- Makes both front feet of a 7 kg drone that lands vertically on rough ground.
- Datum: centre of the flat seat under the belly, 112 above the ground.
- The seat is a recess 36.6 wide (fore and aft) that runs right across the belly. Above it, inside the hull, lies a metal strip with M3 threads at -24, 0 and 24 across the aircraft.
- The hull is 170 wide here, and its lower edges are rounded.
- The feet should stand at least 270 apart over their outsides.
- Worst case: 260 N upward on one foot. Nothing may stay bent.
- It must be replaceable with a screwdriver or key. 600 a year.

One strip from foot to foot needs no joint at the belly, where the bending is greatest. It is laser-cut from 4 mm 7075-T6, rolled at both shoulders and anodised. The inside radius of 68 is 17 times the thickness, which this hard alloy stands.

The legs slope at 53° and put the feet 305 apart. With 260 N on one foot, the lever to the start of the bend is 115, so the moment is 30 N m. A section 36 x 4 has 96 mm³, which gives 312 MPa against a yield of 500.

Further out the moment falls, and the width follows it: 23 at the end of the bend, where 15.9 N m gives about 260 MPa, and 15 at the foot.

Three 3.4 holes take M3 screws from below.

The part in CadQuery (millimetres):

```python
"""Landing bow: x runs across the aircraft and z up from the ground, so the centre of the seat lies at z = BOW_TOP."""

import math
import cadquery as cq

BOW_TOP = 112
BOW_T = 4
BOW_FLAT = 34
BOW_RADIUS = 68
BOW_ANGLE = 53
BOW_ROOT_WIDTH, BOW_WIDTH, BOW_FOOT_WIDTH = 36, 23, 15  # under the belly, at the end of the bend, at the foot
BOW_LEG = (BOW_TOP - BOW_T - BOW_RADIUS * (1 - math.cos(math.radians(BOW_ANGLE)))) / math.sin(math.radians(BOW_ANGLE))
BOW_SCREWS = (-24, 0, 24)
CLEAR_M3 = 3.4


def bow_leg():
    """In the flat, x from the end of the bend."""
    root, foot = BOW_WIDTH / 2, BOW_FOOT_WIDTH / 2
    return (
        cq.Sketch()
        .polygon([(0, -root), (BOW_LEG, -foot), (BOW_LEG, foot), (0, root), (0, -root)])
        .vertices(">X")
        .fillet(5)
    )


centre = cq.Vector(BOW_FLAT, 0, BOW_TOP - BOW_T - BOW_RADIUS)


def directions(angle):
    """Outward from the centre of the bend, and along the bow towards the foot."""
    a = math.radians(angle)
    return cq.Vector(math.sin(a), 0, math.cos(a)), cq.Vector(math.cos(a), 0, -math.sin(a))


flat = (
    cq.Workplane("XY", origin=(0, 0, BOW_TOP - BOW_T))
    .box(2 * BOW_FLAT, BOW_ROOT_WIDTH, BOW_T, centered=(True, True, False))
    .faces(">Z")
    .workplane(origin=(0, 0, BOW_TOP))
    .pushPoints([(x, 0) for x in BOW_SCREWS])
    .hole(CLEAR_M3)
)

sections = []
for share in (k / 8 for k in range(9)):
    out, along = directions(BOW_ANGLE * share)
    plane = cq.Plane(centre + out * (BOW_RADIUS + BOW_T / 2), out * -1, along)
    width = BOW_ROOT_WIDTH + (BOW_WIDTH - BOW_ROOT_WIDTH) * share
    sections.append(cq.Workplane(plane).rect(BOW_T, width).val())
bend = cq.Workplane(obj=cq.Solid.makeLoft(sections))

out, along = directions(BOW_ANGLE)
leg = cq.Workplane(cq.Plane(centre + out * BOW_RADIUS, along, out)).placeSketch(bow_leg()).extrude(BOW_T)

side = bend.union(leg)
result = flat.union(side).union(side.mirror("YZ"))
```
